A setting nut inside a round casing must not creep. This part locks it from outside, and comes off by hand with a small screwdriver.
- Casing: 35.4 mm outside, with a round groove of 0.75 mm radius and 34.4 mm root diameter. A 1.3 mm radial hole passes through the wall in the groove; the wall's inner radius is 16.5 mm.
- Nut: notches 1.5 mm wide in its rim, which has a radius of 16.5 mm; they reach in to a radius of 13.5 mm. The nut backs off anticlockwise, seen from the front.
- Nothing may stand out beyond a diameter of 45 mm.
- Cutting oil and chips; 10,000 a year.

One piece of 1 mm spring steel wire does both jobs: a hoop that clips into the groove and a leg that blocks the nut.

The hoop covers 315 degrees at a centreline radius of 17.7 mm, so its inside lies on the groove's root. The leg reaches in to a radius of 14.2 mm, which puts 2.3 mm of it behind the nut's rim and leaves 0.7 mm to the notch's end.

The leg is straight out to 16.6 mm. The bend that follows drifts only 0.09 mm before it leaves the hole, within the play of 0.15 mm on each side. The bend radius is 2 mm, gentle enough for the wire; it stands out to a radius of 19.2 mm.

Seen from the front, the hoop runs clockwise from the leg. A nut that backs off therefore pulls on the hoop and draws the leg in.

CAD program (CadQuery, mm):

```python
"""Lock ring. The front faces -Z, so seen from +Z the hoop runs anticlockwise from the leg."""

from math import atan, cos, degrees, radians, sin, sqrt
import cadquery as cq

WIRE_GROOVE_D = 34.4
WIRE_D = 1
HOOP_ANGLE, LEG_BEND_R = 315, 2
LEG_R, LEG_L = 16.6, 2.4  # the leg runs straight from the notch into the casing's wall
HOOP_R = (WIRE_GROOVE_D + WIRE_D) / 2
TANGENT_L = sqrt(LEG_R**2 + LEG_BEND_R**2 - (HOOP_R - LEG_BEND_R) ** 2)  # from the leg's bend to the hoop
LEG_TURN = 90 + degrees(atan(LEG_BEND_R / LEG_R) + atan(TANGENT_L / (HOOP_R - LEG_BEND_R)))


def on_circle(radius, angle, center=(0, 0)):
    return (center[0] + radius * cos(radians(angle)), center[1] + radius * sin(radians(angle)))


bend_center = (LEG_R, LEG_BEND_R)
hoop_start = LEG_TURN - 90

# The hoop runs against the way the nut backs off, so the nut draws the leg in and can't push it out
path = (
    cq.Workplane("XY")
    .moveTo(LEG_R - LEG_L, 0)
    .lineTo(LEG_R, 0)
    .threePointArc(
        on_circle(LEG_BEND_R, LEG_TURN / 2 - 90, bend_center),
        on_circle(LEG_BEND_R, LEG_TURN - 90, bend_center),
    )
    .lineTo(*on_circle(HOOP_R, hoop_start))
    .threePointArc(
        on_circle(HOOP_R, hoop_start + HOOP_ANGLE / 2),
        on_circle(HOOP_R, hoop_start + HOOP_ANGLE),
    )
)

result = cq.Workplane("YZ", origin=(LEG_R - LEG_L, 0, 0)).circle(WIRE_D / 2).sweep(path)
```
